In a fan-cooled power supply, air slips through the open way between a capacitor and a finned heat sink instead of taking the fins. Two identical barriers across the stream are to stop it, so 400,000 are needed a year. Heights are from the circuit board, widths from the case's centreline. The capacitor is a lying cylinder of 30 mm diameter, its axis at −16 and 15.6 mm up. The sink's flat face is at +13, from 3 to 30.4 mm up. Where the barriers stand, devices on that face reach 23.2 mm up, and their screw heads reach in to +7.5. An insulated lid lies 33 mm up. Two leads, 2.6 and 2 mm thick, must run along under the lid and stay there. The sink is live at 400 V and runs near 75 °C.

The barrier touches a live sink and an uneven row of parts, so it should insulate, give a little and resist flame. Closed-cell V0 foam, 3 mm thick and cut with a steel-rule die, does all three. It is glued to capacitor and sink.

One edge follows the can: upright at −1, then a 15 mm radius over its shoulder. The other edge stays at +7 up to 23.7 mm, clear of the screw heads, then steps out over the devices to meet the sink's face at +13. The top reaches the lid. The lower edge is 9 mm above the board, so some air still passes below.

A notch in the top, 5.2 mm wide and 3 mm deep, takes both leads side by side (2.6 + 2 = 4.6 mm), and the lid closes it. The other corners are rounded to 1 mm for the die.

The model, in FreeCAD:

```python
"""Air baffle. Shuts the way between bulk capacitor and heat sink, so that the air takes the fins, and holds the 12 V leads under the cover."""

import math
import FreeCAD as App
import Part
from FreeCAD import Vector

HEIGHT = 40
T = 0.76  # sheet of base and cover
RECESS_DEPTH = 0.3
BOARD_Z = 4
BOARD_T = 1.6
BOARD_TOP = BOARD_Z + BOARD_T
LINER_T = 0.38
CEILING = HEIGHT - T - RECESS_DEPTH - LINER_T
SINK_Y = (13, 31)
BAFFLE_T, BAFFLE_Y, BAFFLE_Z, LEAD_WAY, LEAD_WAY_Y = 3, (-11, 7), (9, 23.7), (5.2, 3), 5
BED_T = 0.6
BULK_D = 30
SEATS = {
    "bulk capacitor": [(101, -16)],
}


def tan(degrees):
    return math.tan(math.radians(degrees))


def edges_along_x(shape):
    return [e for e in shape.Edges if abs(e.tangentAt(e.FirstParameter).x) > 0.99]


(near, far), (low, over), top, can_y = BAFFLE_Y, BAFFLE_Z, CEILING - BOARD_TOP, SEATS["bulk capacitor"][0][1]
side, corner = can_y + BULK_D / 2, BED_T + BULK_D / 2 * (1 + tan(30))

outline = [
    (near, top),
    (near, corner + (side - near) * tan(30)),
    (side, corner),
    (side, low),
    (far, low),
    (far, over),
    (SINK_Y[0], over),
    (SINK_Y[0], top),
    (LEAD_WAY_Y + LEAD_WAY[0] / 2, top),
    (LEAD_WAY_Y + LEAD_WAY[0] / 2, top - LEAD_WAY[1]),
    (LEAD_WAY_Y - LEAD_WAY[0] / 2, top - LEAD_WAY[1]),
    (LEAD_WAY_Y - LEAD_WAY[0] / 2, top),
]

points = [Vector(-BAFFLE_T / 2, y, z) for y, z in outline]
baffle = Part.Face(Part.makePolygon(points + points[:1])).extrude(Vector(BAFFLE_T, 0, 0))
baffle = baffle.makeFillet(1, [e for e in edges_along_x(baffle) if abs(e.CenterOfMass.z - corner) > 0.01])
baffle = baffle.makeFillet(BULK_D / 2, [e for e in edges_along_x(baffle) if abs(e.CenterOfMass.z - corner) < 0.01])

result = baffle
Part.show(result)
```
